Six contacts bring up to 200 V and 5.8 A into a motor through a window in the top of its rear bracket: 21.2 x 5.8 mm, with a ledge 24.2 x 7.8 and 1.2 deep round it, both with corners of 1.8 mm radius, and all measured from the top face and the window's middle. The contacts are 1.01 mm pins with knurl crests of 0.06 over 2 mm and collars 1.5 across, which rest 5 mm down; the first three stand 7.5, 4.5 and 1.5 mm to one side and go on into a connector whose face is 8.5 mm down, and the other three follow at the same pitch. The insulating body must let the plug in one way only, keep 3.2 mm of creepage between contacts and seal against water jets, for 60,000 motors a year.

Collars 1.5 mm across on a 3 mm pitch leave only 1.5 mm of surface between them, less than half of what is asked. The connector below fixes the pitch, so I raise barriers between the pins, 1.2 mm high and 0.9 thick. The path becomes 1.5 + 2 x 1.2 = 3.9 mm. The underside gets the same barriers, which end 0.3 mm above the connector.

The body is 21 x 5.6 mm and its rim 24 x 7.6, so 0.1 mm is left all round for sealant. The rim rests on the ledge, flush with the top, and takes the plug's push.

I mould it in PBT-GF30 V0, which insulates well and is stiff enough to grip a knurl. The floor is 2 mm thick, as long as the knurl, with 1.0 mm holes. Walls are 1.1 mm. A key on one long wall, 3 mm off the middle, blocks a reversed plug. Everything draws straight, so the mould needs no slide.

The model, in build123d:

```python
"""Power socket. Its rim is flush with the top of the body, at z = 0."""

import math
from build123d import *

DRAFT = 1  # degrees, on the rim and the barriers
PIN_DRAFT = 0.6  # degrees, on the body's outside and the plug's room; the pins' holes are straight
PIN_HOLE = 1
POWER_RIM, POWER_RIM_T, POWER_BODY, POWER_DEPTH = (24, 7.6), 1.2, (21, 5.6), 7
POWER_WALL = 1.1
POWER_FLOOR = 2
POWER_PITCH = 3
POWER_R = 1.7
BARRIER_T, BARRIER_H = 0.9, 1.2  # between the power pins on both sides of the floor, for a creepage path of 3.9 at least
POWER_PINS = [(POWER_PITCH * (k - 2.5), 0) for k in range(6)]  # U, V, W, two spare, earth


def lean(height, degrees):
    """How far a drafted face moves over that height."""
    return abs(height) * math.tan(math.radians(degrees))


def tapered(sketch, height, degrees, plane=Plane.XY):
    """The sketch drawn out from the plane, up or down, with its sides leaning in by the draft."""
    solids = []
    for face in sketch.faces():
        with BuildPart() as block:
            extrude(face, amount=height, dir=(0, 0, 1))
            draft(block.faces().filter_by(Plane.XY, reverse=True), Plane.XY, math.copysign(degrees, height))
        solids += block.solids()
    return plane * Part(solids)


def rounded(size, radius, centre=(0, 0)):
    with BuildSketch() as sketch:
        with Locations(centre):
            RectangleRounded(*size, radius)
    return sketch.sketch


def barriers(length):
    """One between each two power pins."""
    with BuildSketch() as walls:
        with GridLocations(POWER_PITCH, 0, len(POWER_PINS) - 1, 1):
            Rectangle(BARRIER_T, length)
    return walls.sketch


def power_room():
    """The plug's room, with its barriers, and a key so that the plug goes in one way only."""
    size = [s - 2 * POWER_WALL for s in POWER_BODY]
    with BuildSketch() as room:
        RectangleRounded(*size, POWER_R - POWER_WALL)
        with Locations((POWER_PITCH, size[1] / 2)):
            RectangleRounded(POWER_PITCH / 2, POWER_PITCH / 2, 0.4, mode=Mode.SUBTRACT)
    with BuildPart() as hollow:
        add(tapered(room.sketch, POWER_FLOOR - POWER_DEPTH, PIN_DRAFT))
        add(tapered(barriers(POWER_BODY[1]), BARRIER_H, DRAFT, Plane.XY.offset(POWER_FLOOR - POWER_DEPTH)), mode=Mode.SUBTRACT)
    return hollow.part


with BuildPart() as socket:
    add(tapered(rounded(POWER_RIM, POWER_R), -POWER_RIM_T, DRAFT))
    add(tapered(rounded(POWER_BODY, POWER_R), -POWER_DEPTH, PIN_DRAFT))
    add(tapered(barriers(POWER_BODY[1] - 2 * lean(POWER_DEPTH, PIN_DRAFT)), -BARRIER_H, DRAFT, Plane.XY.offset(-POWER_DEPTH)))
    add(power_room(), mode=Mode.SUBTRACT)
    with Locations(*POWER_PINS):
        Hole(PIN_HOLE / 2)

result = socket.part
```
